Two rear side covers are needed for each laser cutter, 200 a year, one per side of the bed. Lengths are from the cover's middle, positive towards the front; heights from its bottom edge; depths from its outer face.

Each is 2080 mm long and 676 high. It stands on the bed's feet, with M6 screws from below 45 mm in, at −935, 245 and 935. At the front end it meets another cover, and M5 screws pass through both into a post 8 mm thick, which rises from the foot just inside the joint. At the rear end a cover is screwed to it with M5. Both joints have screws 18 mm in, at heights 110, 340 and 570. A deck is screwed on top with M4, at −930 and 25 in.

Moving parts pass 65 mm inside, above 514 mm. On one side of the bed a cable trough and its chain also lie 50 mm inside, from 8 mm up. Expect leaning and knocks.

The left and right covers would be mirror images, so I make the holes symmetrical and use one part for both sides, turned end for end. That costs a few spare holes: four along the foot where three are used, and two on top where one is used.

It is 1.9 mm DC01, folded in on all four sides and powder coated. The foot flange is 60 mm wide, the top one 45 and the ends 30. The top flange stays 20 mm clear of the moving parts. The foot flange stops 25 mm short at both ends, so the post can rise beside whichever end becomes the joint.

The M5 holes at both ends are 6.4 mm. At the rear they take clinch nuts for the rear cover. At the front they stay empty, and the screws pass through them into the post. M6 and M4 fixings also use clinch nuts, since the sheet is too thin to tap.

The model, in CadQuery:

```python
"""Rear skirt."""

import math
import cadquery as cq

SKIN = 1.9
BEND_RADIUS = 3
CLINCH = {4: 5.4, 5: 6.4, 6: 8.7}
HALF, TOP, HEM = 1250, 890, 214
BED_LENGTH = 4160
SKIRT_TOP_FLANGE, SKIRT_FOOT_FLANGE, SEAM_FLANGE = 45, 60, 30
LONG_FOOT = 1350
FOOT_REAR, FOOT_OUTSIDE, FOOT_EDGE = -4140, 1225, 20
REAR_FOOT_X = FOOT_REAR + LONG_FOOT / 2
LONG_FOOT_SCREWS = (-590, 0, 590)
SKIRT_SCREW = (110, 25)
SEAM_SCREWS, SEAM_IN = (110, 340, 570), 18

FOOT_SCREW_IN = HALF - FOOT_OUTSIDE + FOOT_EDGE
REAR_SKIRT_SCREWS = [REAR_FOOT_X + x for x in LONG_FOOT_SCREWS[::2]]

half = BED_LENGTH / 4
height = TOP - HEM
setback = BEND_RADIUS + SKIN


def both(half):
    return -half, half


def flange(middle, inward, width, length):
    """An edge flange with its bend, folded towards -Y; middle: the middle of the sharp edge, width: measured from that edge."""
    normal = cq.Vector(*inward).cross(cq.Vector(0, -1, 0))
    outer = setback - setback * math.sqrt(0.5)
    inner = setback - BEND_RADIUS * math.sqrt(0.5)
    return (
        cq.Workplane(cq.Plane(origin=middle, xDir=inward, normal=normal))
        .moveTo(setback, 0)
        .threePointArc((outer, outer), (0, setback))
        .lineTo(0, width)
        .lineTo(SKIN, width)
        .lineTo(SKIN, setback)
        .threePointArc((inner, inner), (setback, SKIN))
        .close()
        .extrude(length / 2, both=True)
    )


# the flat panel, between the bends
base_length, base_height = 2 * (half - setback), height - 2 * setback
skirt = (
    cq.Workplane("XZ", origin=(0, 0, height / 2))
    .rect(base_length, base_height)
    .extrude(SKIN)
)

# the foot flange stops 20 before each corner of the panel
skirt = (
    skirt
    .union(flange((0, 0, 0), (0, 0, 1), SKIRT_FOOT_FLANGE, base_length - 2 * 20))
    .union(flange((half, 0, height / 2), (-1, 0, 0), SEAM_FLANGE, base_height))
    .union(flange((0, 0, height), (0, 0, -1), SKIRT_TOP_FLANGE, base_length))
    .union(flange((-half, 0, height / 2), (1, 0, 0), SEAM_FLANGE, base_height))
)

foot_holes = (
    cq.Workplane("XY")
    .pushPoints([(x, -FOOT_SCREW_IN) for screw in REAR_SKIRT_SCREWS for x in both(screw + 3 * half)])
    .circle(CLINCH[6] / 2)
    .extrude(SKIN)
)
seam_holes = (
    cq.Workplane("YZ")
    .pushPoints([(-SEAM_IN, z) for z in SEAM_SCREWS])
    .circle(CLINCH[5] / 2)
    .extrude(half, both=True)
)
top_holes = (
    cq.Workplane("XY", origin=(0, 0, height - SKIN))
    .pushPoints([(x, -SKIRT_SCREW[1]) for x in both(half - SKIRT_SCREW[0])])
    .circle(CLINCH[4] / 2)
    .extrude(SKIN)
)

result = skirt.cut(foot_holes).cut(seam_holes).cut(top_holes)
```
